A hand valve for compressed air should sit next to a robot's foot, where the operator can reach it. It needs a carrier on the side of the arm's mounting plate. That side is a flat face 20 mm high, from x = -85 to +85 mm, with M5 threads at x = -45 and +20, 10 mm below the top edge. Top edge and x = 0 are the datum.

The valve's body is 34 x 26 x 16 mm. Its middle belongs at x = -84, 16 mm down, and two M4 screws 20 mm apart, in a level row, go through it from the front. A 14 mm conduit passes in front of the carrier, 10 mm off the plate's face. The arm's foot stands on the plate, so keep its top edge free. A cabinet hood lies 68 mm down. Hands push and pull with about 50 N. One per cell, 100 a year.

A flat plate is enough, since valve and screws face the same way. I use 5 mm S235, cut by laser. With M5 button heads of 2.75 mm it builds up 7.75 mm, which clears the conduit at 10. Five millimetres also hold seven M4 threads, so the valve needs no nuts, for which the mounting plate behind leaves no room.

The plate runs from x = -150 to +35 mm and starts 2 mm below the top edge. Its right part is 40 mm high. The left part goes down to 62 mm, 6 mm above the hood, and has two more 5.5 mm holes near its lower edge.

A 50 N pull at the valve acts 39 mm beyond the nearer screw. Across that screw's hole the stress is about 14 MPa, far below the steel's yield point of 235. As a bar 40 mm high on two screws 65 mm apart, the plate gives about 0.03 mm at the valve, so it is stiff enough to feel solid in use. Corners are rounded by 3 mm.

CAD program (build123d, mm):

```python
"""Valve bracket."""

import math
from types import SimpleNamespace
from build123d import *

TUBE_T = 3
ARM_PLATE_T = 20
VALVE_T = 5
VALVE_SCREWS = (-45, 20)
VALVE_AT = (-84, -16)
PITCH = {2: 0.4, 3: 0.5, 4: 0.7, 5: 0.8, 6: 1, 8: 1.25, 10: 1.5, 12: 1.75, 16: 2, 20: 2.5}
CLEAR = {3: 3.4, 4: 4.5, 5: 5.5, 6: 6.6, 8: 9, 10: 11, 12: 13.5, 16: 17.5}
DOWN = (0, 0, -1)


def outline(corners):
    """A face through corners (x, y) or (x, y, radius)."""
    edges, ends = [], []
    for before, here, after in zip([corners[-1], *corners], corners, [*corners[1:], corners[0]]):
        p, r = Vector(*here[:2]), here[2] if len(here) > 2 else 0
        if not r:
            ends.append((p, p))
            continue
        a, b = (Vector(*before[:2]) - p).normalized(), (Vector(*after[:2]) - p).normalized()
        half = math.acos(a.dot(b)) / 2
        ends.append((p + a * (r / math.tan(half)), p + b * (r / math.tan(half))))
        edges.append(Edge.make_three_point_arc(ends[-1][0], p + (a + b).normalized() * (r / math.sin(half) - r), ends[-1][1]))
    edges += [Edge.make_line(p[1], q[0]) for p, q in zip(ends, [*ends[1:], ends[0]]) if (p[1] - q[0]).length > 1e-6]
    face = Face(Wire.combine(edges)[0])
    return face if face.normal_at().Z > 0 else -face


def half_section(steps):
    """What a round piece is revolved from: corners (diameter, z), or (diameter, z, chamfer)."""
    corners = []
    for before, here, after in zip([steps[-1], *steps], steps, [*steps[1:], steps[0]]):
        p = Vector(here[0] / 2, here[1])
        cut = [p + (Vector(q[0] / 2, q[1]) - p).normalized() * here[2] for q in (before, after)] if len(here) > 2 else [p]
        corners += [(q.X, q.Y) for q in cut if not corners or math.dist(corners[-1], (q.X, q.Y)) > 1e-6]
    return Plane.XZ * outline(corners)


def spun(steps):
    return Solid.revolve(half_section(steps), 360, Axis.Z)


def facing(at, out):
    """The place at a point whose z looks along out."""
    return Plane(at, z_dir=out).location


def drill(piece, points, along, d=0, depth=0, tap=0, pitch=0, through=False, sink=0, counterbore=None, ream=False):
    """Holes from points along a direction (one, or one each). A tapped hole is drawn at its major diameter as deep as depth."""
    pitch = pitch or PITCH.get(tap, 0)
    d = round(tap - pitch, 2) if tap else d
    deep = depth + (2.5 * pitch if tap and not through else 0)
    steps = [(0, 0), *([(sink, 0), (tap or d, (d - sink) / 2)] if sink else [(counterbore[0], 0), (counterbore[0], -counterbore[1]), (d, -counterbore[1])] if counterbore else [(tap or d, 0)])]
    steps += [(tap or d, -depth), (0, -depth)] if through else [*([(tap, -depth), (d, -depth)] if tap else []), (d, -deep), (0, -deep - 0.3 * d)]
    tool, ways = spun(steps), along if isinstance(along, list) else [along] * len(points)
    add([tool.moved(facing(p, -Vector(w))) for p, w in zip(points, ways)], mode=Mode.SUBTRACT)
    piece.holes = getattr(piece, "holes", []) + [
        SimpleNamespace(at=tuple(p), along=tuple(w), d=d, depth=depth, deep=deep, tap=tap, pitch=pitch, through=through, sink=sink, counterbore=counterbore, ream=ream)
        for p, w in zip(points, ways)]


def finished(piece):
    """The solid, with the turned section and the holes that its programs are written from."""
    part = piece.part
    part.profile, part.holes = getattr(piece, "section", None), getattr(piece, "holes", [])
    return part


def wall_holes(piece, points, along, wall=TUBE_T, **sizes):
    drill(piece, points, along, depth=wall, through=True, **sizes)


def make_plate(shape, t, holes=(), taps=()):
    """A flat plate: holes are (diameter, points), taps (thread, points)."""
    with BuildPart() as plate:
        with BuildSketch():
            add(shape)
            for d, points in holes:
                with Locations(*[p[:2] for p in points]):
                    Circle(d / 2, mode=Mode.SUBTRACT)
        extrude(amount=t)
        for size, points in taps:
            wall_holes(plate, [(*p[:2], t) for p in points], DOWN, t, tap=size)
    return finished(plate)


VALVE_HOLES = [(VALVE_AT[0] + x, VALVE_AT[1]) for x in (-10, 10)]

shape = outline([(-150, -62, 3), (-76, -62, 3), (-76, -42, 3), (35, -42, 3), (35, -2, 3), (-150, -2, 3)])

result = make_plate(shape, VALVE_T, holes=[(CLEAR[5], [(x, -ARM_PLATE_T / 2) for x in VALVE_SCREWS] + [(-130, -54), (-98, -54)])], taps=[(4, VALVE_HOLES)])
```
